Each track of our sprayer is tensioned by pushing its rear wheel's axle backward along slots in two steel arm plates, 6.35 mm thick. An M8 screw does the pushing on each plate. Please design the anchor that the screw works in.

Take the axle's nominal centre as the datum. The screw runs fore and aft at axle height, 11 mm off the plate's outer face. The axle carries a 25.4 mm round collar and can slide 38 mm forward, so stay at least 55 mm ahead of the datum. The plate gives you 40 mm of height there, and a cover leaves 23 mm outward from the plate. A lock nut bears on the anchor's front face. At peak drive torque each screw pushes with 3 kN. Mud and water are constant. Quantity: 80 a year.

This is a nut that mustn't turn or peel off, so I make it a plain block welded to the arm plate. It is sawn from 19.05 mm square S235 bar, which welds without fuss and needs only one drilled and tapped hole.

The bar stands 19 mm off the plate, inside the 23 mm under the cover. It is cut 32 mm long and set upright, within the plate's 40 mm. The M8 thread goes right through, 11 mm from the welded face and in the middle of the length. That gives 15 threads, about three times a standard nut, which helps in a thread that lives in mud.

The 3 kN push acts 11 mm from the plate, so it tips the block with 33 N m. The welds along the front and rear edges are 19 mm apart and carry this as 1.7 kN each over 32 mm, a light load. The front face, one of the bar's own flat sides, is the lock nut's seat.

CAD program (build123d, mm):

```python
"""Jack block. x runs upright along the bar, y outward from the arm plate, z forward.
The origin is at axle height on the plate's outer face, 72 mm ahead of the axle's nominal centre."""

from build123d import *

JACK_BAR = 19.05
JACK_W = 32
JACK_U = 11
CUT = Mode.SUBTRACT


def discs(d, spots, start, end, plane=Plane.XY, mode=Mode.ADD):
    with Locations(*(plane.location * Pos(u, v, (start + end) / 2) for u, v in spots)):
        Cylinder(d / 2, abs(end - start), mode=mode)


def holes(d, spots, start, end, plane=Plane.XY):
    discs(d, spots, start, end, plane, CUT)


def block(x0, x1, y0, y1, z0, z1, r=0, mode=Mode.ADD):
    """A box with all edges rounded by r."""
    box = Solid.make_box(x1 - x0, y1 - y0, z1 - z0, Plane((x0, y0, z0)))
    add(box.fillet(r, box.edges()) if r else box, mode=mode)


with BuildPart() as p:
    block(-JACK_W / 2, JACK_W / 2, 0, JACK_BAR, 0, JACK_BAR)
    holes(8, [(0, JACK_U)], 0, JACK_BAR)

result = p.part
```
